To reach a robot's battery, the workshop takes off a side skirt. The skirt needs something to be screwed to, under the fender's step.

Datum: 250 mm behind the step's front end, at its underside and in the plane of the skirt's inner face.

- The step is 2 mm aluminium, about 515 mm long and level.
- The skirt is a flat 2 mm aluminium sheet of 0.5 kg. Its M4 screws come from outside, 20 mm below the datum, at ±70 and ±210 mm along the step.
- Nobody can hold a nut behind it.
- The battery and its hatch pass below, so nothing may hang lower than 135 mm under the step.
- Road spray from the wheels. The skirt comes off a few times a year.
- 60 a year.

With no access from behind, the threads must stay on the robot. Clinch nuts do that in thin sheet, so the rail is a flat strip with four 5.4 mm holes for M4 clinch nuts. The skirt's 0.5 kg is no load for it.

The strip is 2 mm 5052-H32, like the step, and is welded to it along its top edge. It is 470 mm long, which takes it 25 mm past the outer screws and keeps it within the step. At 40 mm wide, the screws lie on its middle line. The nuts then stand 20 mm below the weld, and the battery's way stays free by 95 mm.

The skirt lies flat against the rail's outer face. The strip has no folds, so it needs only the laser, and it is painted with the fender after welding.

CAD program (build123d, mm):

```python
"""Skirt rail. Welded under the right step, it carries the nuts of the skirt.
Drawn from the middle of its outer face, 20 mm below the datum: x to the rear, y down, z outward to the skirt"""

from build123d import *

SHEET = 2
CLINCH_HOLE = 5.4
SKIRT_RAIL, SKIRT_SCREW_X = (470, 40), (-210, -70, 70, 210)
DOWN = (Align.CENTER, Align.CENTER, Align.MAX)


def holes(spots, d, depth, countersink=0):
    """Holes down the z axis of each place. With a countersink they take an ISO 10642 head."""
    with Locations(*spots):
        Cylinder(d / 2, depth, align=DOWN, mode=Mode.SUBTRACT)
        if countersink:
            Cone(d / 2, countersink / 2, (countersink - d) / 2, align=DOWN, mode=Mode.SUBTRACT)


SKIRT_SCREWS = [Pos(x, 0) for x in SKIRT_SCREW_X]

with BuildPart() as rail:
    Box(*SKIRT_RAIL, SHEET, align=DOWN)
    holes(SKIRT_SCREWS, CLINCH_HOLE, SHEET)

result = rail.part
```
